The lower end of a sliding air barrel has to be closed round a fixed, chromed rod 24.94 mm across, along which it travels 30 mm at up to 1 MPa. From the closure's lower face, where a standard 50 × 2 mm retaining ring supports it, the barrel is 50 mm inside up to 2.8 mm, then steps to 48.4 mm and narrows over 1.5 mm to 47 mm, and ends in a shoulder at 10 mm; a 44 × 1.5 mm O-ring, a 25 × 31 mm U-cup 2.8 mm high and a bronze bush 28 mm across and 4 mm long go with it. At the end of the lift its top strikes a soft ring, 30 to 38 mm across, with up to 3.9 kN, and we build 2,000 a year.

This closure has two sealing faces that must share an axis, so the rim, bush seat and both seal grooves are turned in one chucking from 6061-T6, then anodised.

It fills the 10 mm between ring and shoulder. The outside is stepped: a 49.8 mm flange, 2.5 mm thick, rests on the retaining ring, and the upper part is 46.87 mm. The O-ring sits on the smaller part, so it passes the 50 mm bore and the ring's groove without touching them, then enters the 47 mm seat over its ramp.

The U-cup's groove is 3.15 mm wide and starts 1.2 mm up. The bush is pressed in from the pressure side, above the seal. Below it the cover's own bore is 25.4 mm, 0.23 mm clear of the rod all round. Air alone presses the cover down with π/4 × (47² − 25²) × 1 MPa = 1,244 N.

The model, in FreeCAD:

```python
"""Rod cover."""

import FreeCAD as App
import Part
from FreeCAD import Vector

EDGE = 0.3  # broken edges
LEAD = 0.5  # lead-in chamfers
GLAND_W = 2
GLAND_DEPTH = 1.15
SEAT_D = 47
COVER_H = 10
COVER_PLAY = 0.13  # both coats and the pressed bush leave 0.075
COVER_BORE, COVER_GLAND_Z = 25.4, 6
COVER_FLANGE_D, COVER_FLANGE_T = 49.8, 2.5
ROD_SEAL_D, ROD_SEAL_Z, SEAL_GROOVE_W = 31, 1.2, 3.15
ROD_BUSH_D = 28
ROD_BUSH_Z = 5.3
ROD_D = 25


def half_section(points):
    """The sketch of a turned piece, from (radius, height) corners."""
    corners = [Vector(r, 0, z) for r, z in points]
    return Part.Face(Part.makePolygon(corners + corners[:1]))


def groove(r0, r1, z, width):
    base = Vector(0, 0, z)
    return Part.makeCylinder(r1, width, base).cut(Part.makeCylinder(r0, width, base))


COVER_R = (SEAT_D - COVER_PLAY) / 2
COVER_OUTSIDE = [(COVER_R - LEAD, COVER_H), (COVER_R, COVER_H - LEAD), (COVER_R, COVER_FLANGE_T), (COVER_FLANGE_D / 2 - EDGE, COVER_FLANGE_T),
                 (COVER_FLANGE_D / 2, COVER_FLANGE_T - EDGE), (COVER_FLANGE_D / 2, EDGE), (COVER_FLANGE_D / 2 - EDGE, 0)]
COVER_INSIDE = [(ROD_BUSH_D / 2 + EDGE, COVER_H), (ROD_BUSH_D / 2, COVER_H - 2 * EDGE), (ROD_BUSH_D / 2, ROD_BUSH_Z), (COVER_BORE / 2, ROD_BUSH_Z),
                (COVER_BORE / 2, EDGE), (COVER_BORE / 2 + EDGE, 0)]

cover = half_section(COVER_OUTSIDE + COVER_INSIDE[::-1]).revolve(Vector(0, 0, 0), Vector(0, 0, 1), 360)
cover = cover.cut(groove(SEAT_D / 2 - GLAND_DEPTH, SEAT_D / 2, COVER_GLAND_Z, GLAND_W))
cover = cover.cut(groove(ROD_D / 2, ROD_SEAL_D / 2, ROD_SEAL_Z, SEAL_GROOVE_W))

result = cover
Part.show(result)
```
